This panel closes the front of a plug-in power supply and carries its fan and mains inlet. Datum: the case's outer lower left front corner; x right, y inward, z up, in mm.

- Fan: 40 square, directly behind the panel, centre x 62.3, z 20; 4 mm screws on a 32 square; bore 38, hub 24. Pass at least 680 mm² of air, but no 12 mm finger.
- Snap-in inlet: cut-out 19.5 x 27.5, centre x 18.7, z 20. The case carries its left edge, up to x 8.65.
- Lamp holder: 5.2 hole at x 36.8, z 32.
- Case: floor top z 0.8, right wall's inner face x 85.2, cover's underside z 38.7. Floor and top are cut away for the fan from x 41.5 to 82.5.
- Fixing points: floor (x 14 and 36, y 6); right wall (y 5, z 31); M3 cover screw from above (x 31.7, y 5.5).
- Loads: 200 N outward, shared by two diagonal fan screws; 60 N inward at the inlet.
- 50,000 a year.

The panel has to hold a fan and an inlet, guard the fan, and tie into three sides of the case. One blank of 0.8 mm galvanised steel does all of it. A foot is riveted to the floor, a flange to the right wall, and a top shelf takes a clinched nut for the cover's screw.

The guard is raised from the same sheet. A 20.5 mm disc stands 3 mm out in front of the hub, where no air passes, on four spokes 1.6 mm wide. The windows open about 790 mm², and their widest gap is about 10 mm.

The sheet stops at x 9.2, because the case carries the inlet's left edge. The web on the right is 12.6 mm wide. Half of 60 N along the cut-out, on a 37 mm span, gives 174 Nmm on 1.35 mm³, about 130 MPa, provided the cover's screw holds the shelf.

One press stroke forms guard and flanges. Windows and holes are pierced afterwards, so forming cannot pull them out of place.

The part in FreeCAD (millimetres):

```python
"""Front panel."""

import FreeCAD as App
import Part
from FreeCAD import Vector
from math import atan2, cos, radians, sin, sqrt, tan

WIDTH = 86
HEIGHT = 39.5
T = BEND_R = 0.8  # sheet, and the inside radius of its bends
BEND = BEND_R + T  # outside radius of a bend
PLAY = 0.1  # between a wall and the flange inside it
UNDER = HEIGHT - T  # the cover's underside
MID_Z = 20  # fan and inlet lie at this height
FAN_X = 62.3
FAN = 40
FAN_PITCH = 32
FAN_LEFT = FAN_X - FAN / 2
FAN_RIGHT = FAN_X + FAN / 2
FAN_SCREWS = [(FAN_X + i * FAN_PITCH / 2, MID_Z + k * FAN_PITCH / 2) for i, k in ((-1, 1), (1, -1), (1, 1), (-1, -1))]
FAN_CLEAR = 4.3
GUARD_FLATS, GUARD_DISC, SPOKE = 37.6, 20.5, 1.6
GUARD_OUT, SPOKE_CRANK, SPOKE_R = 3, (14, 17.6), 2  # the disc stands out; each spoke is cranked back to the panel between these radii
INLET_X = 18.7
INLET_CUT = (19.5, 27.5)
INLET_LEFT, INLET_RIGHT = INLET_X - INLET_CUT[0] / 2, INLET_X + INLET_CUT[0] / 2
LED_AT = (36.8, 32)
LED_HOLE = 5.2
RIVET_HOLE = 2.6
COVER_SCREW = (31.7, 5.5)
PANEL_RIVET = (5, 31)
FLOOR_RIVETS = [(14, 6), (36, 6)]
CLINCH_HOLE = 4.2


def guard_window(turn):
    """One of the four openings between the guard's spokes."""
    flat, half, disc = GUARD_FLATS / 2, SPOKE / 2, GUARD_DISC / 2
    polar = lambda a, b, angle: (a * cos(radians(angle)) - b * sin(radians(angle)), a * sin(radians(angle)) + b * cos(radians(angle)))
    side = [(*polar(disc, -half, 45), 0.6), (*polar(flat, -half, 45), 0.4), (flat, flat * (sqrt(2) - 1), 1)]
    arc = [(*polar(disc / cos(radians(12)), 0, a), disc - 0.1) for a in (-24, 0, 24)]
    corners = arc + side + [(u, -v, r) for u, v, r in side[::-1]]
    return [(FAN_X + polar(u, v, turn)[0], MID_Z + polar(u, v, turn)[1], r) for u, v, r in corners]


PANEL_X, FLANGE_X = (INLET_LEFT + 0.25, FAN_LEFT - 1.2), WIDTH - T - PLAY - BEND
FLANGE_Z = (3, 36)
PANEL_Z = (T + BEND, UNDER - BEND)
NECK_Z = (PANEL_Z[0] + T, PANEL_Z[1] - T)
PANEL = [(PANEL_X[0], PANEL_Z[0]), (PANEL_X[1], PANEL_Z[0]), (PANEL_X[1], NECK_Z[0], 0.4), (FAN_LEFT, NECK_Z[0], 0.4), (FAN_LEFT, 0, 1.5), (FAN_RIGHT, 0, 2),
         (FAN_RIGHT, FLANGE_Z[0], 0.4), (FLANGE_X, FLANGE_Z[0]), (FLANGE_X, FLANGE_Z[1]), (FAN_RIGHT, FLANGE_Z[1], 0.4), (FAN_RIGHT, FAN, 2.5), (FAN_LEFT, FAN, 2.5),
         (FAN_LEFT, NECK_Z[1], 0.4), (PANEL_X[1], NECK_Z[1], 0.4), (PANEL_X[1], PANEL_Z[1]), (PANEL_X[0], PANEL_Z[1]),
         (PANEL_X[0], MID_Z + INLET_CUT[1] / 2), (INLET_RIGHT, MID_Z + INLET_CUT[1] / 2, 1), (INLET_RIGHT, MID_Z - INLET_CUT[1] / 2, 1), (PANEL_X[0], MID_Z - INLET_CUT[1] / 2)]
GUARD_LINE = [(0, T / 2 - GUARD_OUT), (SPOKE_CRANK[0], T / 2 - GUARD_OUT, SPOKE_R), (SPOKE_CRANK[1], T / 2, SPOKE_R), (GUARD_FLATS / 2, T / 2)]  # (radius, y) of the sheet's middle
SHELF = [(PANEL_X[0], BEND), (PANEL_X[1], BEND), (PANEL_X[1], 10.5, 1), (PANEL_X[0], 10.5, 1)]
FLANGE = [(BEND, FLANGE_Z[0]), (9, FLANGE_Z[0], 1), (9, FLANGE_Z[1], 1), (BEND, FLANGE_Z[1])]


def outline(start, one, other, corners):
    """A face from its corners."""
    points = [start + one * c[0] + other * c[1] for c in corners]
    bends = []
    for i, (point, corner) in enumerate(zip(points, corners)):
        if len(corner) == 2:
            bends.append([point])
            continue
        r = corner[2]
        back = (points[i - 1] - point).normalize()
        ahead = (points[(i + 1) % len(points)] - point).normalize()
        half = back.getAngle(ahead) / 2
        inward = (back + ahead).normalize()
        bends.append([point + back * (r / tan(half)), point + inward * (r / sin(half) - r), point + ahead * (r / tan(half))])
    edges = []
    for i, bend in enumerate(bends):
        edges.append(Part.LineSegment(bends[i - 1][-1], bend[0]).toShape())
        if len(bend) == 3:
            edges.append(Part.Arc(*bend).toShape())
    return Part.Face(Part.Wire(edges))


def plate(start, one, other, corners, along):
    """A flat face of a sheet piece."""
    return outline(start, one, other, corners).extrude(along)


def fold(start, along, one, other):
    """A quarter bend whose axis runs from start; one and other point from the axis to the two faces that it joins."""
    mid = (one + other) * sqrt(0.5)
    face = Part.Face(Part.Wire([
        Part.Arc(start + one * BEND, start + mid * BEND, start + other * BEND).toShape(),
        Part.LineSegment(start + other * BEND, start + other * BEND_R).toShape(),
        Part.Arc(start + other * BEND_R, start + mid * BEND_R, start + one * BEND_R).toShape(),
        Part.LineSegment(start + one * BEND_R, start + one * BEND).toShape(),
    ]))
    return face.extrude(along)


def strip(line, thickness):
    """The section of a thin strip, from its middle line."""
    (u0, v0), (u1, _, r1), (u2, _, r2), (u3, v3) = line
    half = thickness / 2
    shift = half * tan(atan2(v3 - v0, u2 - u1) / 2)
    return [
        (u0, v0 - half), (u1 + shift, v0 - half, r1 + half), (u2 + shift, v3 - half, r2 - half), (u3, v3 - half),
        (u3, v3 + half), (u2 - shift, v3 + half, r2 + half), (u1 - shift, v0 + half, r1 - half), (u0, v0 + half),
    ]


X, Y, Z = Vector(1, 0, 0), Vector(0, 1, 0), Vector(0, 0, 1)


def make_panel_form():
    """The front panel as pressed, before it is pierced."""
    form = plate(Vector(0, 0, 0), X, Z, PANEL, Y * T)
    pieces = []
    # a shelf for the cover's screw, a flange inside the right wall, and a foot on the floor
    for z, way, level in zip(PANEL_Z, (Z * -1, Z), (T, UNDER - T)):
        pieces.append(fold(Vector(PANEL_X[0], BEND, z), X * (PANEL_X[1] - PANEL_X[0]), Y * -1, way))
        pieces.append(plate(Z * level, X, Y, SHELF, Z * T))
    pieces.append(fold(Vector(FLANGE_X, BEND, FLANGE_Z[0]), Z * (FLANGE_Z[1] - FLANGE_Z[0]), Y * -1, X))
    pieces.append(plate(X * (FLANGE_X + BEND_R), Y, Z, FLANGE, X * T))
    # the guard is raised
    centre = Vector(FAN_X, 0, MID_Z)
    guard = outline(centre, X, Y, strip(GUARD_LINE, T)).revolve(centre, Y, 360)
    form = form.cut(Part.makeCylinder(GUARD_FLATS / 2, T, centre, Y))
    return form.multiFuse(pieces + [guard]).removeSplitter()


panel = make_panel_form()
# four windows leave a flat disc on cranked spokes; holes for the fan's screws and the lamp
for turn in range(0, 360, 90):
    panel = panel.cut(plate(Y * -GUARD_OUT, X, Z, guard_window(turn), Y * (GUARD_OUT + T)))
holes = [Part.makeCylinder(FAN_CLEAR / 2, T, Vector(x, 0, z), Y) for x, z in FAN_SCREWS]
holes.append(Part.makeCylinder(LED_HOLE / 2, T, Vector(LED_AT[0], 0, LED_AT[1]), Y))
holes.append(Part.makeCylinder(RIVET_HOLE / 2, T, Vector(FLANGE_X + BEND_R, *PANEL_RIVET), X))
holes += [Part.makeCylinder(RIVET_HOLE / 2, T, Vector(x, y, T), Z) for x, y in FLOOR_RIVETS]
holes.append(Part.makeCylinder(CLINCH_HOLE / 2, T, Vector(*COVER_SCREW, UNDER - T), Z))
for hole in holes:
    panel = panel.cut(hole)

result = panel
Part.show(result)
```
